Hold the turning stem nut of a gate valve above its body, in line with the gate.

Datum: the body's two flat pads, on the stem's axis; x runs along the gate's width. M8 × 30 bolts pass through the pads at x = ±50, y = ±46 mm. The nut needs a 40.00 mm bore between two thrust faces, at 159 and 186 mm. Washers of 50 mm diameter lie on both.

Under the hub a fork, 42 × 16 mm with 30 mm cross bolts along y, travels up to 147 mm. Gland nuts stand at x = ±68 mm, up to 55 mm high, and must be reachable with a spanner from the sides. Provide for an M8 × 1 grease nipple and a 98 × 24 mm nameplate with holes 88 mm apart.

The nut pushes up or pulls down with as much as 9 kN. Outdoor use; 1,500 a year.

The gland nuts lie along x, so the legs go on the y sides, one before each face of the gate. That leaves both ends open to a spanner.

I use ductile iron, sand cast and painted. One core forms the window and the hollow of the legs, with 1.2° of draft.

Each leg is 14 mm deep but hollowed to a 7 mm web, a channel with about 500 mm² of section. The 9 kN pull gives 9 MPa on average, plus bending. The legs lean in by 6° from feet spread wide for the bolts to a 56 mm hub.

The feet are 7 mm thick. Each bolt carries 2.25 kN, or 61 MPa. Feet, thrust faces and bore are machined, so that the nut stands square to the pads.

The nipple's hole enters the hub at 172 mm, between the thrust faces. The nameplate's two 2.65 mm holes go into the flat outside of one leg.

The model, in FreeCAD:

```python
"""Yoke."""

import FreeCAD as App
import Part
from FreeCAD import Vector
from math import cos, radians, sin, tan

DRAFT, STOCK, SEAT_STOCK, BLEND = 1.2, 2, 1.6, 3
SLOPE = tan(radians(DRAFT))
FOOT_X, FOOT_Y, FOOT_R, FOOT_T, FOOT_HOLE, SEAT_X = 50, 46, 12, 7, 9, 39
YOKE_H, YOKE_X, BRIDGE_Z, SHOULDER_Z, NECK_Z = 186, 30, 160, 162, 180
LEG_Y, LEG_LEAN, LEG_T, LEG_EDGE = 53.5, 6, 14, 2
LEG_WEB, CHANNEL_X = 7, 23.5  # hollow of the legs
YOKE_HUB_R, SHOULDER_R = 28, 48
THRUST_Z, THRUST_R = 159, 25.5  # thrust face under the hub
NIPPLE_Z, NIPPLE_D = 172, 8
PLATE_Z = 74
PLATE_HOLES = 88
TACK_HOLE = 2.65
SLEEVE_R = 20
LEG_UP = Vector(0, -sin(radians(LEG_LEAN)), cos(radians(LEG_LEAN)))
LEG_OUT = Vector(0, cos(radians(LEG_LEAN)), sin(radians(LEG_LEAN)))
FAR = 120  # cuts run out to here


def leg_y(z, inward=0):
    return LEG_Y - inward - z * tan(radians(LEG_LEAN))


def across(points, half_width):
    """Side profile of (y, z) points, extruded across the yoke."""
    wire = Part.makePolygon([Vector(-half_width, y, z) for y, z in points + points[:1]])
    return Part.Face(wire).extrude(Vector(2 * half_width, 0, 0))


def drafted_bar(half_width, depth):
    """Upright bar that narrows with the draft from y = 0 outwards."""
    end = half_width - depth * SLOPE
    points = [(-half_width, 0), (half_width, 0), (end, depth), (-end, depth), (-half_width, 0)]
    wire = Part.makePolygon([Vector(x, y, -YOKE_H) for x, y in points])
    return Part.Face(wire).extrude(Vector(0, 0, 3 * YOKE_H))


def turned(points):
    """Profile of (radius, z) points, revolved about the Z axis."""
    wire = Part.makePolygon([Vector(r, 0, z) for r, z in points + points[:1]])
    return Part.Face(wire).revolve(Vector(0, 0, 0), Vector(0, 0, 1), 360)


def nearest_edge(shape, point):
    return min(shape.Edges, key=lambda edge: edge.CenterOfMass.distanceToPoint(point))


def outer_face(shape):
    return max(shape.Faces, key=lambda face: face.CenterOfMass.y)


def yoke_casting():
    """With stock. Parted between the legs; one core forms the window and the hollow of the legs."""
    low = -STOCK - 2 * FOOT_R * SLOPE
    high = FOOT_T + SEAT_STOCK + 2 * FOOT_R * SLOPE

    hollow = across([(-5, -10), (leg_y(-10, LEG_WEB), -10),
                     (leg_y(BRIDGE_Z, LEG_WEB), BRIDGE_Z), (-5, BRIDGE_Z)], YOKE_X)
    hollow = hollow.common(drafted_bar(CHANNEL_X, LEG_Y))
    hollow = hollow.makeFillet(BLEND, outer_face(hollow).Edges)

    window = across([(0, 0), (leg_y(0, LEG_T), 0),
                     (leg_y(BRIDGE_Z, LEG_T), BRIDGE_Z), (0, BRIDGE_Z)], YOKE_X + 1)
    corner = nearest_edge(window, Vector(0, leg_y(BRIDGE_Z, LEG_T), BRIDGE_Z))
    window = window.makeFillet(BLEND, [corner])

    near, far = FOOT_Y - FOOT_R, FOOT_Y + FOOT_R
    outline = Part.Wire([
        Part.LineSegment(Vector(-FOOT_X, near, low), Vector(FOOT_X, near, low)).toShape(),
        Part.Arc(Vector(FOOT_X, near, low), Vector(FOOT_X + FOOT_R, FOOT_Y, low),
                 Vector(FOOT_X, far, low)).toShape(),
        Part.LineSegment(Vector(FOOT_X, far, low), Vector(-FOOT_X, far, low)).toShape(),
        Part.Arc(Vector(-FOOT_X, far, low), Vector(-FOOT_X - FOOT_R, FOOT_Y, low),
                 Vector(-FOOT_X, near, low)).toShape(),
    ])
    depth = 2 * FOOT_R + 1
    foot = Part.Face(outline).extrude(Vector(0, 0, 20)).common(
        across([(near, low), (near + depth, low + depth * SLOPE),
                (near + depth, high - depth * SLOPE), (near, high)], FAR)
    )

    # the legs run into the round hub
    shoulder = turned([(0, -10), (FAR, -10), (FAR, SHOULDER_Z), (SHOULDER_R, SHOULDER_Z),
                       (YOKE_HUB_R, NECK_Z), (YOKE_HUB_R, YOKE_H), (0, YOKE_H)])
    shoulder = shoulder.makeFillet(BLEND, [nearest_edge(shoulder, Vector(0, 0, NECK_Z))])

    # stock on the hub, and a thrust boss under it
    hub = turned([(0, THRUST_Z - STOCK), (THRUST_R - 1.5, THRUST_Z - STOCK), (THRUST_R - 0.5, BRIDGE_Z),
                  (YOKE_HUB_R, YOKE_H), (YOKE_HUB_R, YOKE_H + STOCK), (0, YOKE_H + STOCK + 1)])

    leg = across([(0, 0), (LEG_Y, 0), (leg_y(YOKE_H), YOKE_H), (0, YOKE_H)], YOKE_X + 1)
    leg = leg.common(drafted_bar(YOKE_X, LEG_Y + 1))
    leg = leg.makeFillet(LEG_EDGE, [e for e in outer_face(leg).Edges if e.BoundBox.ZLength > 1])
    leg = leg.cut(window).cut(hollow).fuse(foot).removeSplitter()

    # where the leg stands on the foot
    joint = App.BoundBox(-YOKE_X - 1, FOOT_Y - FOOT_R + 1, FOOT_T,
                         YOKE_X + 1, FOOT_Y + FOOT_R - 1, 2 * FOOT_T)
    leg = leg.makeFillet(2, [e for e in leg.Edges if joint.isInside(e.CenterOfMass)])

    legs = leg.fuse(leg.mirror(Vector(0, 0, 0), Vector(0, 1, 0))).removeSplitter()
    return legs.common(shoulder).removeSplitter().fuse(hub).removeSplitter()


# seats of the bolt heads
seats = [
    Part.makeBox(FAR, 2 * FAR, 5, Vector(x, -FAR, FOOT_T))
    for x in (-SEAT_X - FAR, SEAT_X)
]
foot_holes = [
    Part.makeCylinder(FOOT_HOLE / 2, 2 * FOOT_T, Vector(x, y, 0))
    for x in (-FOOT_X, FOOT_X)
    for y in (-FOOT_Y, FOOT_Y)
]
thrust_face = Part.makeCylinder(THRUST_R, 5, Vector(0, 0, THRUST_Z - 5))
sleeve_hole = Part.makeCylinder(SLEEVE_R, YOKE_H + 1)
nipple_hole = Part.makeCylinder(NIPPLE_D / 2, 2 * YOKE_X, Vector(0, 0, NIPPLE_Z), Vector(1, 0, 0))
tack_holes = [
    Part.makeCylinder(TACK_HOLE / 2, LEG_T, Vector(0, leg_y(PLATE_Z), PLATE_Z) + LEG_UP * along, LEG_OUT * -1)
    for along in (-PLATE_HOLES / 2, PLATE_HOLES / 2)
]

yoke = yoke_casting().common(Part.makeBox(2 * FAR, 2 * FAR, YOKE_H, Vector(-FAR, -FAR, 0)))
for tool in seats + foot_holes + [thrust_face, sleeve_hole, nipple_hole] + tack_holes:
    yoke = yoke.cut(tool)

result = yoke.removeSplitter()
Part.show(result)
```
